A pipe inspection crawler is carried by a folding handle on its lid. Folded down, the handle's bail must rest on this part and stay high enough to be grasped with wet gloves.

Heights are from the lid, distances from the hinge axis, which lies 6 mm above the lid.

- Bail: 5 mm rod. Its two arms lie 41.5 mm either side of the middle, and its grip is 44 mm from the axis.
- Leave at least 20 mm between lid and grip.
- The part stands on the handle's base plate, 1.5 mm thick and 106 mm long, whose edge is 18.5 mm from the axis.
- It is held through the plate by two M3 threads in the lid, 14 mm from the axis and 31.5 mm either side of the middle.
- Carrying pulls the plate up: of 140 N at the hinge, the two threads take 67 N through this part, and three other screws take the rest.
- Sewer water and hosing down.
- 150 a year.

The height of one edge decides the resting angle. A bar 6.5 mm high on the 1.5 mm plate has its top 8 mm above the lid, 2 mm above the hinge axis. With a width of 9 mm, flush with the plate's edge, its inner edge is 9.5 mm from the axis. The 5 mm rod then rests at atan(2/9.5) + asin(2.5/9.7) = 27 degrees. The grip's underside is 6 + 44 sin 27° - 2.5 = 23 mm above the lid, enough for gloved fingers.

The bar is 106 mm long, like the plate, so both arms land on it. I mill it from 6061 flat bar and anodise it against the wet. The two M3 screws carry 34 N each and are countersunk, so that nothing stands up under the fingers, and their heads lie clear of the arms.

The part in build123d (millimetres):

```python
"""Handle bar. z = 0 lies on the base plate, 1.5 mm above the lid; x = 0 is the bar's middle, 14 mm from the hinge axis, which runs along y."""

from build123d import *

CLEAR = {2: 2.4, 3: 3.4, 4: 4.5, 5: 5.5, 10: 10.5}
SINK = {3: 6.8, 4: 9.1}  # countersinks for ISO 10642
PLATE_L = 106
REST_W, REST_H = 9, 6.5
REST_SCREWS = [(0, -31.5), (0, 31.5)]

with BuildPart() as bar:
    with BuildSketch():
        Rectangle(REST_W, PLATE_L)
    extrude(amount=REST_H)
    with Locations([(x, y, REST_H) for x, y in REST_SCREWS]):
        CounterSinkHole(CLEAR[3] / 2, SINK[3] / 2, REST_H, 90)

result = bar.part
```
